The electronics of a pipe crawler sit in a gas-filled box on its deck; this part is the box's body, open at both ends. From the centre of the box, a cap closes each end with four M4 screws at 68.5 mm sideways and 31 mm up and down. The caps are 152 mm wide and 75 mm high, and their O-rings need a flat, unbroken face inside the screws.

A tray 2 mm thick, 127.2 mm wide and 235 mm long slides in from one end, with its underside 25.5 mm below centre. The deck lies 37.5 mm below centre and holds the body from beneath by four M4 at 63.5 mm sideways and 91 mm fore and aft. Inside is 0.5 bar, outside spray and lasting immersion (IP68). Sixty are made a year.

The same section serves over the whole length, so the shell is a 6063 extrusion, sawn to 236 mm, faced at both ends and powder-coated, with the end faces and the threads masked, so that the O-rings bear on bare metal. A milled tube would waste most of its block, and a folded one would need a welded, gas-tight seam.

The section is 148 × 75 mm, with 3 mm sides and a 4 mm roof and floor. Between the thick corners the roof spans 112 mm. Taken as simply supported, 0.5 bar gives 0.75 × 0.05 × 112² / 4² = 29 MPa.

The solid corners take the cap screws and leave room for the O-ring inside them. Out to the O-ring, a cap is pushed off with at most 0.05 × 145 × 68.5 = 497 N, 124 N a screw. Two slots, 2.4 mm high, guide the tray. The mounting threads enter the lower corners and end blind, so they do not open the gas space. The top is sunk 1.5 mm between two rails.

CAD program (build123d, mm):

```python
"""Box shell.

The origin is the centre of the box; z runs along its length to the rear, y up.
BOX_Y and the second values of BOX_HOLES count forward from the crawler's middle axle.
"""

import math
from build123d import *

BACK = (0, -1, 0)
SIDES = (1, -1)
HANGING = (Align.CENTER, Align.CENTER, Align.MAX)
PITCH = {3: 0.5, 4: 0.7, 5: 0.8, 6: 1, 8: 1.25}
TAP_DRILL = {3: 2.5, 4: 3.3, 5: 4.2, 6: 5, 8: 6.8}
BOX_HOLES = [(side * 63.5, y) for side in SIDES for y in (90, 272)]
BOX_Y, BOX_H, SHELL_L, SHELL_HALF = 181, 75, 236, 74
SHELL_WALL, SHELL_ROOF, SHELL_CORNER = 3, 4, 15
PANEL_HALF, PANEL_DROP, RAIL_FROM, RAIL_TO, RAIL_GROOVE = 60, 1.5, 63, 70, 3.5
CORNER_Z = 25.5
CORNER_HOLE = (68.5, 31)
CORNER_HOLES = [(side * CORNER_HOLE[0], up * CORNER_HOLE[1]) for side in SIDES for up in SIDES]
TRAY_SLOT = 2.4
TRAY_SLOT_X = 64


def facing(point, way, across=None):
    """A place whose z points along way."""
    return Plane(origin=tuple(point), z_dir=tuple(way), x_dir=across).location


def level(points, z):
    return [(x, y, z) for x, y in points]


def holes(points, way, d, depth):
    """Flat holes into the face that looks along way."""
    with Locations(*[facing(point, way) for point in points]):
        Cylinder(d / 2, depth, align=HANGING, mode=Mode.SUBTRACT)


def tapped(points, way, d, depth):
    """Blind threads, drilled two pitches deeper."""
    holes(points, way, d, depth)
    holes(points, way, TAP_DRILL[d], depth + 2 * PITCH[d])


def mirrored(points):
    """A closed outline from its right half."""
    return [*points, *[(-x, y) for x, y in reversed(points)]]


def outline(points, plane=Plane.XY, rounds=()):
    """A sketch through points; rounds pairs a radius with the corners that take it."""
    with BuildSketch() as sketch:
        with BuildLine():
            Polyline(*points, close=True)
        make_face()
        for radius, corners in rounds:
            fillet([v for v in sketch.vertices() if any(math.dist((v.X, v.Y), c) < 0.01 for c in corners)], radius)
    return plane * sketch.sketch


SHELL_INSIDE = (SHELL_HALF - SHELL_WALL, SHELL_ROOF - BOX_H / 2, BOX_H / 2 - PANEL_DROP - SHELL_ROOF)  # wall, floor, roof


def shell_section():
    """Outside and inside of the extrusion: a sunk top between two rails, a slot for the tray, and corners that take the screws and the seal inside them."""
    top, slot, (wall, floor, roof) = BOX_H / 2, TRAY_SLOT - CORNER_Z, SHELL_INSIDE
    outside = [(SHELL_HALF - 1, -top), (SHELL_HALF, 1 - top), (SHELL_HALF, top - 3), (RAIL_TO + 1, top - 2), (RAIL_TO, top), (RAIL_FROM, top),
               (RAIL_FROM, top - RAIL_GROOVE), (PANEL_HALF, top - RAIL_GROOVE), (PANEL_HALF, top - PANEL_DROP)]
    inside = [(wall - SHELL_CORNER, floor), (TRAY_SLOT_X - 5, -CORNER_Z), (TRAY_SLOT_X, -CORNER_Z), (TRAY_SLOT_X, slot), (TRAY_SLOT_X - 4, slot), (TRAY_SLOT_X - 4, slot + 2.5),
              (wall - 2, slot + 2.5), (wall, floor + SHELL_CORNER), (wall, roof - SHELL_CORNER), (wall - SHELL_CORNER, roof)]
    return mirrored(outside), mirrored(inside)


SHELL_FEET = [(x, -BOX_H / 2, BOX_Y - y) for x, y in BOX_HOLES]

outside, inside = shell_section()
with BuildPart() as shell:
    extrude(outline(outside) - outline(inside), SHELL_L / 2, both=True)
    for end in SIDES:
        tapped(level(CORNER_HOLES, end * SHELL_L / 2), (0, 0, end), 4, 10.5)
    tapped(SHELL_FEET, BACK, 4, 7.5)

result = shell.part
```
